Needed: the lower closure of a model helicopter's servo, 60,000 a year. It protects the circuit board and keeps the lead from being pulled out. Datum: centre of the body, rim plane z = 0, up positive.

1. An aluminium case, 22.7 × 11.8 mm, sits on the rim. It has 1.3 mm locating holes at (2.4, ±4.4).
2. Four screws at (±10.05, ±4.6) come from below: 1.4 mm shank, head 2.4 across and 0.7 high, bearing at z = −3.3.
3. The board, 20.8 × 9.9 × 0.8 mm and cut out round screws and pegs, has its underside at z = −2.4. A foam cushion, 0.7 mm thick, must be squeezed to 0.5 beneath it.
4. Three 1.3 mm wires leave side by side at the −x end, right under the case.
5. Nothing may reach below z = −4.5. Vibration, dry outdoor air.

A shallow tray with pegs, bosses and a notch suits injection moulding, and PA6-GF30 is stiff enough for thin walls under screw load. It measures 22.9 × 12.0 × 3.7 mm without its pegs, with 0.9 mm walls. The 0.8 mm floor puts its inner face at z = −2.9, which squeezes the foam to 0.5 mm.

Solid corner bosses carry the screws' clamping load straight to the rim. Notches 0.4 mm deep take part of each head; the rest stands 0.3 mm proud. A ledge in each corner ends 0.15 mm under the board and catches it if it is pushed down.

The lead's notch is 3.9 mm wide and 1.3 deep. A rib 0.2 mm high across it squeezes the wires against the case, so a tug doesn't go straight to the solder. Two 1.2 mm pegs, chamfered at their tips, locate the cover with 0.05 mm of play a side.

The part in build123d (millimetres):

```python
"""Bottom cover. Here z = 0 is its underside; the rim, the brief's datum, lies at z = 3.7."""

import math
from build123d import *

LENGTH, WIDTH, CORNER_R = 22.9, 12.0, 0.8
LOWER_SEAM, UPPER_SEAM = 3.7, 14.3
DRAFT = 0.5
STEP_DRAFT = 3.0
WALL, FLOOR_R = 0.8, 0.2
LEAD_IN = 0.2
SCREW_INSET = 1.4
SCREW_PITCH = (LENGTH - 2 * SCREW_INSET, WIDTH - 2 * SCREW_INSET)
SCREWS = [(sx * SCREW_PITCH[0] / 2, sy * SCREW_PITCH[1] / 2) for sx, sy in ((-1, -1), (1, -1), (1, 1), (-1, 1))]
SCREW_HOLE = 1.6
NOTCH_DEPTH = 0.4
NOTCH_R = 1.5
PEGS = [(2.4, side * 4.4) for side in (-1, 1)]
PEG_D = 1.2
PEG_HEIGHT = 1.2
VOID_R = 0.4
COVER_WALL, COVER_EDGE_R, COVER_BOSS_R, LEDGE_R, PEG_POST_R = 0.9, 0.2, 1.5, 2.3, 1.2
WIRE_D = 1.3
LEAD_NOTCH_WIDTH = 3 * WIRE_D
PINCH_WIDTH, PINCH_HEIGHT = 0.5, 0.2  # rib in the notch
MOTOR_LENGTH = 12.0
MOTOR_Z = UPPER_SEAM - MOTOR_LENGTH
PAD_THICK = 0.2
BOARD_THICK, BOARD_PLAY = 0.8, 0.15
BOARD_Z = MOTOR_Z - PAD_THICK - BOARD_THICK
UP = (Align.CENTER, Align.CENTER, Align.MIN)


def room_outline(wall, boss_r, corner_r=0.3, posts=0):
    """The inside of the cover in plan: walls, a boss round each screw, and posts under the pegs."""
    with BuildSketch(mode=Mode.PRIVATE) as outline:
        Rectangle(LENGTH - 2 * wall, WIDTH - 2 * wall)
        add(corner_blocks(boss_r), mode=Mode.SUBTRACT)
        if posts:
            with Locations(*[(x, math.copysign(WIDTH / 2, y)) for x, y in PEGS]):
                SlotCenterToCenter(WIDTH - 2 * PEGS[1][1], 2 * posts, rotation=90, mode=Mode.SUBTRACT)
        corners = [v for v in outline.vertices() if abs(v.X) > LENGTH / 2 - wall - 1e-6 or abs(v.Y) > WIDTH / 2 - wall - 1e-6]
        fillet(corners, corner_r)
    return outline.sketch


def drafted(sketch, z, height, angle=DRAFT):
    """The sketch, extruded from z by height (down, if negative), narrowing by the draft angle."""
    solids = []
    for face in sketch.faces():
        with BuildPart(mode=Mode.PRIVATE) as prism:
            extrude(Pos(0, 0, z) * face, amount=height, dir=(0, 0, 1))
            draft([f for f in prism.faces() if abs(f.normal_at().Z) < 1e-6], Plane.XY.offset(z), angle if height > 0 else -angle)
        solids.append(prism.solid())
    return solids


def corner_blocks(r):
    """A block in each corner of the cover, rounded about its screw."""
    with BuildSketch(mode=Mode.PRIVATE) as blocks, GridLocations(LENGTH, WIDTH, 2, 2):
        RectangleRounded(2 * (SCREW_INSET + r), 2 * (SCREW_INSET + r), r)
    return blocks.sketch


def lead_notch():
    """End view of the notch for the three wires."""
    flare = WIRE_D * math.tan(math.radians(STEP_DRAFT))
    half, floor = LEAD_NOTCH_WIDTH / 2, LOWER_SEAM - WIRE_D
    with BuildSketch(mode=Mode.PRIVATE) as notch:
        Polygon((-half, floor), (half, floor), (half + flare, LOWER_SEAM), (-half - flare, LOWER_SEAM), align=None)
        fillet(notch.vertices().group_by(Axis.Y)[0], VOID_R)
    return notch.sketch


rim = Plane.XY.offset(LOWER_SEAM)
with BuildPart() as cover:
    with BuildSketch(rim.reverse()):
        RectangleRounded(LENGTH, WIDTH, CORNER_R)
    extrude(amount=LOWER_SEAM, taper=DRAFT)
    fillet(cover.edges().group_by(Axis.Z)[0], COVER_EDGE_R)
    # Corner notches for the screw heads
    add(drafted(corner_blocks(NOTCH_R), 0, NOTCH_DEPTH, STEP_DRAFT), mode=Mode.SUBTRACT)

    # Room for the board, which lies on its cushion just clear of a ledge in each corner
    with BuildPart(mode=Mode.SUBTRACT) as room:
        add(drafted(room_outline(COVER_WALL, COVER_BOSS_R, posts=PEG_POST_R), LOWER_SEAM, WALL - LOWER_SEAM))
        add(drafted(corner_blocks(LEDGE_R), WALL, BOARD_Z - BOARD_PLAY - WALL, STEP_DRAFT), mode=Mode.SUBTRACT)
        fillet(room.edges().group_by(Axis.Z)[0], FLOOR_R)

    # Notch for the lead, with a rib that pinches it against the aluminium case
    with BuildSketch(Plane.YZ.offset(-LENGTH / 2)):
        add(lead_notch())
    extrude(amount=2 * COVER_WALL, mode=Mode.SUBTRACT)
    with Locations((COVER_WALL / 2 - LENGTH / 2, 0, LOWER_SEAM - WIRE_D)):
        Box(PINCH_WIDTH, LEAD_NOTCH_WIDTH + 2 * PINCH_WIDTH, PINCH_HEIGHT, align=UP)

    # Screw holes, and pegs that locate the cover in the aluminium case
    with Locations(*[(x, y, 0) for x, y in SCREWS]):
        Cone(SCREW_HOLE / 2, SCREW_HOLE / 2 - LOWER_SEAM * math.tan(math.radians(DRAFT)), LOWER_SEAM, align=UP, mode=Mode.SUBTRACT)
    with BuildSketch(rim), Locations(*PEGS):
        Circle(PEG_D / 2)
    extrude(amount=PEG_HEIGHT)
    chamfer(cover.edges().group_by(Axis.Z)[-1], LEAD_IN)

result = cover.part
```
